When a prosthetic leg's battery is flat, its wearer presses this part with a finger to block the knee straight, and presses its other end to free it. Measured from the middle of the knee (x outward on the axis, y forward, z up, mm), it swings 18 degrees on a 3 mm pin along y at x 27, z −45.5, in a fork window 10.1 wide from z −27 to −52.2, with the fork's leg at x 30 below that; a 2.5 mm spring ball presses on its front flank at x 25.5, z −36.5. The thigh's drum ends at x 21 and has a notch down to x 17.2, below z −30.5, whose rear wall at y −5.15 pushes forward with 1.3 kN; outside, the face should lie near x 34.5, in reach of sweat, on 1,500 legs a year.

The rocker must be free of the drum in one position and carry 1.3 kN in the other, without standing out of the leg. It is milled from 420 stainless, tempered and blackened, with outline, pivot and detents cut in one set-up so that they agree.

It is 10 mm wide in the 10.1 mm window. The load runs along the pivot pin, so the window's side takes it and the pin only guides. Swung in, the nose overlaps the notch's wall by 3.8 mm at its tip and less further down, about 20 mm² in all: 65 MPa.

Two conical dimples, 2.2 mm across and 18 degrees apart about the pivot, let the spring ball hold either position. The tail reaches down over the fork's leg and rests on it when open. It also gives the finger a place to press for release. The thumb face ends at x 34.3, flush with its surroundings while the lock is open. Swung in, a tail that kept to the line of this face, with its corner rounded by 1.5 mm, would come out to x 35.5, 1 mm proud of the leg, where a knock could free the knee. So the tail's outer face is bevelled, from x 33 at z −51 to x 31.1 at its end, and the corner there rounded by 0.5 mm; locked, it stays within x 34.5.

CAD program (build123d, mm):

```python
"""Lock rocker."""

import math
from build123d import *

RIB_R = 41
LEG_OUT = 30
LEG_STEP = 24.5
LOCK_W, LOCK_FACE, LOCK_FACE_TOP, LOCK_LOW = 10, 34.3, -36.5, -57
LOCK_X = 27
LOCK_Z = -45.5
LOCK_PIN_D = 3
LOCK_SWING = 18
LOCK_NOSE_X = 21.6
LOCK_NOSE_Z = -30.5
DETENT_X, DETENT_Z, DIMPLE_D, DIMPLE_ANGLE = 25.5, -36.5, 2.2, 120
HIGH = (Align.CENTER, Align.CENTER, Align.MAX)


def tan(angle):
    return math.tan(math.radians(angle))


def outline(points):
    """A closed face through points; a third number is the radius of the arc that leads to that point."""
    with BuildSketch() as sketch:
        with BuildLine():
            for a, b in zip(points, [*points[1:], points[0]]):
                RadiusArc(a[:2], b[:2], b[2]) if len(b) > 2 else Line(a[:2], b)
        make_face()
    return sketch.sketch


def rounded(corners):
    """A polygon of (x, y, corner radius)."""
    with BuildSketch() as sketch:
        add(outline([c[:2] for c in corners]))
        for x, y, radius in corners:
            if radius:
                fillet(sketch.vertices().sort_by_distance((x, y, 0))[0], radius)
    return sketch.sketch


def prism(sketch, plane, amount, both=False):
    with BuildPart() as part:
        with BuildSketch(plane):
            add(sketch)
        extrude(amount=amount, dir=plane.z_dir, both=both)
    return part.part


def rocked(x, z, angle):
    """A point of the lock's rocker, with its top swung inward by an angle."""
    point = Vector(x - LOCK_X, z - LOCK_Z).rotate(Axis.Z, angle)
    return LOCK_X + point.X, LOCK_Z + point.Y


DIMPLES = [rocked(DETENT_X, DETENT_Z, angle) for angle in (0, -LOCK_SWING)]  # open and locked
DIMPLE_DEPTH = DIMPLE_D / 2 / tan(DIMPLE_ANGLE / 2)


def rocker_outline():
    """Nose, thumb face, tail that rests on the fork, and hub: x and z. The tail is bevelled to stay within the leg when locked."""
    hub = LOCK_Z - LOCK_PIN_D
    return rounded([(LOCK_NOSE_X, LOCK_NOSE_Z, 0), (LOCK_X, LOCK_NOSE_Z, 1), (LOCK_FACE, LOCK_FACE_TOP, 1), (LEG_OUT + 3, LOCK_LOW + 6, 0),
                    (LEG_OUT + 1.1, LOCK_LOW, 0.5), (LEG_OUT, LOCK_LOW, 0.5),
                    (LEG_OUT, hub, 1.6), (LEG_STEP, hub, 1), (LOCK_NOSE_X, -RIB_R - 1, 2)])


with BuildPart() as rocker:
    add(prism(rocker_outline(), Plane.XZ, LOCK_W / 2, both=True))
    with Locations(Plane.XZ * Location((LOCK_X, LOCK_Z))):
        Hole(LOCK_PIN_D / 2 + 0.05)
    with Locations(*[Plane((x, LOCK_W / 2, z), z_dir=(0, 1, 0)) for x, z in DIMPLES]):
        Cone(0, DIMPLE_D / 2, DIMPLE_DEPTH, align=HIGH, mode=Mode.SUBTRACT)

result = rocker.part
```
